Between a peristaltic pump head and its motor sits one part that holds both in line, and fixes them to the front of a sheet-steel case. Datum: the rotor's axis, and the head's flat rear face; mm.

- Head: spigot 21.85 across, 2.5 long; two M4 screws at x ±31.75, z −12.7, reaching 8 past the face. The head's face is 83 high and 80 wide, but 76 wide below z −18.
- Motor: NEMA 23, 1.15 kg, 1.9 N m. Its face is 32 behind the datum; register 38.1, M4 screws on a 47.14 square through a 5 flange.
- Coupling between them: 16 across, turning at up to 400 rpm.
- Case: opening 59 square with a cross slot for the head's screws; M4 nuts at x ±34.5, z ±30.5, with a thin gasket in front.

Liquid may creep in behind the head. It must run out at the front and not stand by the motor. We need 2,000 a year.

Alignment decides this part. Any offset between the 22 mm register for the head and the 38.1 mm one for the motor bends the drive, so both are bored in one set-up after casting. The casting is A380: at 2,000 a year a die this small pays, while milling from solid would cut away most of the block.

The plate is 80 x 72 mm and 7 mm thick at the rim and screw bosses, which gives the head's screws 7 mm of thread. Between them it is pocketed to 4 mm, to keep the walls even. A drafted bell, 45 mm across at its root, carries the motor 32 mm back, with four bosses and diagonal webs to take its weight and torque.

The case screws are countersunk, so the head lies flat over them. Low in the bell a 3 mm hole leads to a groove 1 mm deep in the front face, and liquid that reaches it runs down and out there. A bore left as cast widens toward the motor, so its floor falls that way, and with the hole at z −16.5 up to 1.2 mm of liquid would stand at the motor's register. So the 38.1 mm bore is carried on to the 4 mm front wall, which levels the floor. The 3 mm hole is drilled after it at z −17.7, so that its lower edge lies 0.15 mm below that floor. It is drilled from the front and 1 mm into the bell, to clear the corner that the boring tool leaves.

The model, in CadQuery:

```python
"""Mounting plate. Its front face lies at y = 0; the bell on its back carries the motor."""

import math

import cadquery as cq

M4_CLEAR = 4.5
DRAFT = 1
PLATE_T = 7
WALL = 3
BASE_WALL = 4
MOUNTS = [(-31.75, -12.7), (31.75, -12.7)]  # easy-load head standard: M4, 63.5 apart, 12.7 below the axis
SPIGOT_D = 22
PLATE, PLATE_R, PLATE_SCREWS = (80, 72), 4, [(x, z) for x in (-34.5, 34.5) for z in (-30.5, 30.5)]
BELL_L = 32
REGISTER = 38.1
BELL_TAP = 9
MOTOR_HOLES = [(x, z) for x in (-23.57, 23.57) for z in (-23.57, 23.57)]  # NEMA 23, with the 38.1 register
DRAIN_D, DRAIN_Z = 3, -17.7  # its lower edge lies 0.15 below the bell's bored floor


def turned(places, d, start, end, d_end=None):
    """Round pieces, straight or conical, along y at the places (x, z)."""
    piece = (
        cq.Workplane("XY")
        .polyline([(0, start), (d / 2, start), ((d_end or d) / 2, end), (0, end)])
        .close()
        .revolve(360, (0, 0, 0), (0, 1, 0))
    )
    return piece.newObject([piece.val().moved(cq.Location(cq.Vector(x, 0, z))) for x, z in places])


def drain_groove():
    """Leads what gets into the bell, or behind the head, down the plate's face."""
    bottom = (DRAIN_D + 2) / 2
    top = bottom - 1 / math.tan(math.radians(70))
    return (
        cq.Workplane("XY")
        .polyline([(-bottom, 0), (bottom, 0), (top, 1), (-top, 1)])
        .close()
        .extrude(-PLATE[1] / 2)
    )


machined = True

rim = cq.Sketch().rect(PLATE[1], PLATE[0]).vertices().fillet(PLATE_R)
plate = cq.Workplane("ZX").placeSketch(rim).extrude(PLATE_T, taper=DRAFT)

# The pocket leaves lands around the plate screws and the mounts
pocket_floor = cq.Workplane("XZ", origin=(0, BASE_WALL, 0))
depth = PLATE_T - BASE_WALL
screw_lands = (
    pocket_floor.pushPoints([(1.04 * x, 1.04 * z) for x, z in PLATE_SCREWS])
    .circle(6)
    .extrude(-depth)
)
mount_lands = (
    pocket_floor.pushPoints([(x + x / abs(x) * 3, z) for x, z in MOUNTS])
    .slot2D(6 + 9, 9)
    .extrude(-depth)
)
pocket = (
    pocket_floor.rect(PLATE[0] - 2 * WALL, PLATE[1] - 2 * WALL)
    .extrude(-depth)
    .edges("|Y")
    .fillet(2)
    .cut(screw_lands)
    .cut(mount_lands)
)
plate = plate.cut(pocket)

# Bell, motor bosses and webs
plate = plate.union(turned([(0, 0)], 45, 0, BELL_L, 43.5))
plate = plate.union(turned(MOTOR_HOLES, 9.6, 0, BELL_L, 8.4))
for angle in (45, 135):
    web = (
        cq.Workplane("ZX")
        .transformed(rotate=(0, 0, angle))
        .rect(62, 3.6)
        .extrude(BELL_L - 1, taper=DRAFT)
    )
    plate = plate.union(web)

# Cast openings
plate = (
    plate.cut(turned([(0, 0)], 36.3, BASE_WALL, BELL_L, 37.4))
    .cut(turned([(0, 0)], SPIGOT_D - 0.8, 0, BASE_WALL, SPIGOT_D - 0.5))
    .cut(turned(MOTOR_HOLES, 5, 0, 15, 4.2))
    .cut(drain_groove())
    .cut(turned(PLATE_SCREWS, M4_CLEAR, 0, PLATE_T))
    .cut(turned(PLATE_SCREWS, 9, 0, 2.25, M4_CLEAR))
)

if machined:
    plate = (
        plate.cut(turned([(0, 0)], SPIGOT_D, 0, BASE_WALL))
        .cut(turned([(0, 0)], REGISTER, BASE_WALL, BELL_L))  # on to the front wall, so that the bell's floor is level
        .cut(turned([(0, DRAIN_Z)], DRAIN_D, 0, BASE_WALL + 1))  # drilled from the front, through the bored corner
        .cut(turned(MOTOR_HOLES, 4, BELL_L - BELL_TAP, BELL_L))
        .cut(turned(MOTOR_HOLES, 3.3, BELL_L - BELL_TAP - 2, BELL_L))
        .cut(turned(MOUNTS, 4, 0, PLATE_T))
    )

result = plate
```
